- A cold bowl around a spinning rotor of 180 mm diameter, in vacuum. It sets the sample temperature (0 to 40 °C) and catches 100 ml of spill, wiped out with ethanol.
- Datum: the rotor axis, and the top of two cold bars on which the bowl stands.
- Bars: 40 × 136 mm, centred at x = ±60, with M4 threads at x = ±48 and ±72, y = ±28.
- Centre: an O-ring, 22 × 4 mm, presses up from below. Inside it a tube of 8.5 mm diameter rises to 8.7 mm; spill must stay below its top. A 19.1 mm hub must pass when the bowl is lifted off.
- Three 6.5 mm sensors come up through the floor at radius 24, at 0 and ±40 degrees from +y, each sealed by a grommet for a 9 mm hole.
- The bowl lifts out through a 218 mm mouth; the plate around that begins at height 125.7.
- Up to 10 W enters through the side; the rim may be 5 K warmer than the floor.
- 400 a year.

Heat has to travel down the side to the two bars, so conductivity picks the material. Pure aluminium, 1050, carries about 225 W/m K. With a 2 mm wall the rim is 10 × 0.124 / (2 × 225 × 0.00134) = 2 K warmer than the floor. Stainless steel would make that about 30 K.

A round bowl in soft aluminium is spun over a mandrel, then drilled and coated. The 12 mm corner suits spinning and wipes clean.

The outside is 216 mm across, 1 mm a side less than the mouth, and 123.7 mm high, 2 mm short of the plate above. The centre hole is 20.5 mm: the hub passes, and the O-ring still seals on flat metal around it. Eight 4.5 mm holes take the screws to the bars, and three 9 mm holes take the sensors' grommets. With all of them sealed, the bowl fills to the top of the centre tube, 6.7 mm above its floor, and holds about 200 ml.

The part in build123d (millimetres):

```python
"""Liner."""

from collections import namedtuple
from math import cos, radians, sin
from build123d import *

FLOOR_Z = 141
FLOOR_T = 15
TOP_Z = 296
FLOOR_TOP = FLOOR_Z + FLOOR_T
LINER_R, LINER_T, LINER_CORNER, LINER_HOLE = 108, 2, 12, 20.5
MODULE_X = 60
MODULE_Y = 28
MODULE_T = 4.3
BLOCK_T = 10
MODULES = [(x, y) for x in (-MODULE_X, MODULE_X) for y in (-MODULE_Y, MODULE_Y)]
BLOCK_Z = FLOOR_TOP + MODULE_T
LINER_Z = BLOCK_Z + BLOCK_T
LINER_SCREW_X = (-12, 12)
LINER_SCREWS = [(x + aside, y) for x, y in MODULES for aside in LINER_SCREW_X]
SENSE_R = 24
SENSE_ANGLE = 40
SPEED_AT, HEAT_AT, TRIP_AT = PROBES = [(SENSE_R * sin(radians(k * SENSE_ANGLE)), SENSE_R * cos(radians(k * SENSE_ANGLE))) for k in (-1, 0, 1)]
UP = (0, 0, 1)
ON = (Align.CENTER, Align.CENTER, Align.MIN)
Holes = namedtuple("Holes", "at along d depth tap ream sink", defaults=(0, False, 0))  # tap: the thread's pitch; sink: the countersink's diameter


def facing(at, way):
    return Plane(at, z_dir=way).location


def level(points, z):
    return [(x, y, z) for x, y in points]


def drill(*groups):
    """Drilled holes; a tapped one is plain at its major diameter, over a pilot three pitches deeper."""
    for h in groups:
        with Locations(*[facing(at, h.along) for at in h.at]):
            Cylinder(h.d / 2, h.depth, align=ON, mode=Mode.SUBTRACT)
            if h.tap:
                Cylinder((h.d - h.tap) / 2, h.depth + 3 * h.tap, align=ON, mode=Mode.SUBTRACT)
            if h.sink:
                Cone(h.sink / 2, 0, h.sink / 2, align=ON, mode=Mode.SUBTRACT)


LINER_H = TOP_Z - 2 - LINER_Z
LINER_HOLES = [Holes(level(LINER_SCREWS, 0), UP, 4.5, LINER_T), Holes(level(PROBES, 0), UP, 9, LINER_T)]

with BuildPart() as p:
    Cylinder(LINER_R, LINER_H, align=ON)
    fillet(edges().sort_by(Axis.Z)[0], LINER_CORNER)
    offset(amount=-LINER_T, openings=faces().sort_by(Axis.Z)[-1])
    drill(Holes([(0, 0, 0)], UP, LINER_HOLE, LINER_T), *LINER_HOLES)

result = p.part
```
